A round spot lamp, 50 in diameter and 260 g, rides on top of a tilting camera housing and has to point the same way as the camera. The housing is covered by a rolled sheet of 62.5 outside radius. With the camera's axis as datum and distances measured forward from the tilt axis, the lamp's axis runs parallel, 90 above it, and its body spans 15 to 175.

In the lamp's underside are two M4 threads, at 75 and 115, and the sheet has 4.5 mm holes in line with them. Sun, rain and frost reach the part, and someone may lean on the lamp with 200 N. The yearly need is 60.

Two cylinders lie one above the other, 90 − 25 − 62.5 = 2.5 mm apart at the nearest. The part fills that gap as a saddle, hollow on both faces, so that the lamp can't roll or yaw.

Printing PA12 powder gives both curves at once. Milling them would take two set-ups for a few grams, and 60 a year won't pay for a mould. The print is painted all over, because bare PA12 turns brittle in the sun.

The saddle is 24 wide. It is 2.5 thick in the middle and grows to almost 7 at its edges, which cradle the lamp. It is 70 long, from 60 to 130, so it reaches 15 past each screw and stays under the lamp's body.

Two 4.5 mm holes let M4 screws pass from inside the sheet into the lamp and clamp all three together. A hand's 200 N spread over 24 × 70 mm is 0.12 MPa, nothing for nylon.

The part in CadQuery (millimetres):

```python
"""Lamp foot."""

import cadquery as cq

CLEAR = {3: 3.4, 4: 4.5, 5: 5.5, 6: 6.6, 8: 9, 10: 11}  # ISO 273 medium
CAP_D = 122
SHIELD_T = 1.5
SPOT_D = 50
SPOT_Y = 90
SPOT_SCREW_Z = (75, 115)


def make_lamp_foot():
    height = SPOT_SCREW_Z[1] - SPOT_SCREW_Z[0] + 30
    base = cq.Workplane("XY", origin=(0, 0, SPOT_SCREW_Z[0] - 15))
    shield = base.circle(CAP_D / 2 + SHIELD_T).extrude(height)
    spot = base.center(0, SPOT_Y).circle(SPOT_D / 2).extrude(height)
    screws = (
        cq.Workplane("XZ", origin=(0, CAP_D / 2 - 0.12, 0))
        .pushPoints([(0, z) for z in SPOT_SCREW_Z])
        .circle(CLEAR[4] / 2)
        .extrude(-10)
    )
    return (
        base.center(0, CAP_D / 2 + 3)
        .rect(24, 12)
        .extrude(height)
        .cut(shield)
        .cut(spot)
        .cut(screws)
    )


result = make_lamp_foot()
```
